In a servo motor the phase leads, at up to 700 V, pass over the holding brake on their way to the terminal box. This part keeps them off it. Stations run rearward from the joint of the rear casting; heights from the shaft's axis.

- Brake: 92 mm across. Its armature, from 5 to 9.8, moves 0.2 mm and must not be touched; the plate before it, from −2 to 1, and the body behind it, from 10, stand still. The brake's own leads rise at 24.
- Channel in the casting: 32 mm wide at height 56 and station 31, widening 1° a side toward the front and 3° a side downward. Its roof starts at 57.
- Behind station 15.2 and above height 54.5 its sides open to 18 mm from the middle.
- A connector 27.3 wide and 8.6 high is threaded through afterwards.
- Fitted from the front, without tools or screws.
- 110 °C; must not feed a flame. 5,000 a year.

An open trough is enough, since the channel's roof closes it. It runs from −6 to 31 with walls up to 1.4 thick and is 28.4 wide inside, which passes the 27.3 mm connector.

Glass-filled PA6 of V0 grade insulates, stands the heat and does not carry a flame. At this volume it is injection-moulded, with drafted walls.

Two pads, 0.6 high, stand on the fixed parts of the brake at −0.5 and 12.5. The trough bridges the armature between them. Its floor stops at 15, so the brake's own leads can come up; only the side walls go on.

A barb on each wall holds it. The barbs slope toward the rear, so they ride in as the duct is pushed home, then spring out behind the edge at 15.2. They reach 0.6 past the channel's side there. They start at height 54.6, just above the casting.

CAD program (build123d, mm):

```python
"""Lead duct. A trough that slides into the channel over the brake. It keeps the leads off the armature; its barbs catch behind the box's front wall."""

import math
from build123d import *

HOUSING_AT, HOUSING_L = 16, 190
SHIELD_AT = HOUSING_AT + HOUSING_L
BRAKE_SEAT = 32
CHANNEL_HALF = 16.7
CHANNEL_LEAN = 3
DUCT_FROM, DUCT_FLOOR_END, DUCT_END, DUCT_WALL, DUCT_PLAY = -6, 15, 31, 1.4, 0.3
DUCT_UNDER, DUCT_TOP, DUCT_BARB, DUCT_BARB_AT, DUCT_BARB_L, DUCT_BARB_UNDER = 46.6, 56, 0.6, 15.4, 7, 54.6
BOX_FOOT = 42
BRAKE_D = 92
BRAKE_BODY_L = 22
BRAKE_GAP = 0.2
ARMATURE_T = 4.8
DISC_T = 4
COUNTER_T = 3
BRAKE_AT = SHIELD_AT + BRAKE_SEAT - BRAKE_BODY_L
ARMATURE_AT = BRAKE_AT - BRAKE_GAP - ARMATURE_T
DISC_AT = ARMATURE_AT - DISC_T
UP = (Align.CENTER, Align.CENTER, Align.MIN)


def outline(points, plane=Plane.XY):
    """A face through corners (u, v) or (u, v, radius)."""
    if sum(a[0] * b[1] - b[0] * a[1] for a, b in zip(points, points[1:] + points[:1])) < 0:
        points = points[::-1]
    with BuildSketch() as sketch:
        Polygon(*[p[:2] for p in points], align=None)
        for p in points:
            if len(p) > 2:
                fillet(sketch.vertices().sort_by_distance((p[0], p[1], 0))[0], p[2])
    return plane * sketch.sketch.face()


def both_sides(half):
    """Corners above the u axis, and their mirror image below it."""
    return half + [(p[0], -p[1], *p[2:]) for p in half[::-1]]


def lean(depth, degrees):
    return depth * math.tan(math.radians(degrees))


def channel_half_width(height, z):
    return CHANNEL_HALF - lean(height - BOX_FOOT, CHANNEL_LEAN) + lean(BRAKE_SEAT - z, 1)


side = channel_half_width(DUCT_TOP, DUCT_END) - DUCT_PLAY
foot, top, inner = side - lean(DUCT_BARB_UNDER - DUCT_UNDER, 1), side - lean(DUCT_TOP - DUCT_BARB_UNDER, 2), side - DUCT_WALL - 0.1
floor, crest = DUCT_UNDER + DUCT_WALL, channel_half_width(DUCT_BARB_UNDER + 1, DUCT_BARB_AT) + DUCT_BARB
half = [(DUCT_UNDER, foot), (DUCT_BARB_UNDER, side), (DUCT_TOP, top), (DUCT_TOP, inner + lean(DUCT_TOP - floor, 2)), (floor, inner, 0.8)]
with BuildPart() as duct:
    extrude(outline(both_sides(half), Plane((0, 0, DUCT_FROM), x_dir=(0, 1, 0), z_dir=(0, 0, 1))), amount=DUCT_END - DUCT_FROM)
    # the floor stops short of the brake's own leads
    with Locations((0, 0, DUCT_FLOOR_END)):
        Box(2 * (inner - 0.8), 2 * DUCT_TOP, DUCT_END, align=UP, mode=Mode.SUBTRACT)
    for way in (1, -1):
        barb = [(DUCT_BARB_AT, way * (side - 0.5)), (DUCT_BARB_AT, way * crest), (DUCT_BARB_AT + 1, way * crest), (DUCT_BARB_AT + DUCT_BARB_L, way * (side - 0.5))]
        extrude(outline(barb, Plane((0, DUCT_BARB_UNDER, 0), x_dir=(0, 0, 1), z_dir=(0, 1, 0))), amount=DUCT_TOP - DUCT_BARB_UNDER)
    # two pads stand on the brake's counter plate and body, and bridge its armature
    with Locations(*[(0, DUCT_UNDER, station - SHIELD_AT) for station in (DISC_AT - COUNTER_T / 2, BRAKE_AT + COUNTER_T / 2 + 1)]):
        Box(8, DUCT_UNDER - BRAKE_D / 2, 2, align=(Align.CENTER, Align.MAX, Align.CENTER))

result = duct.part
```
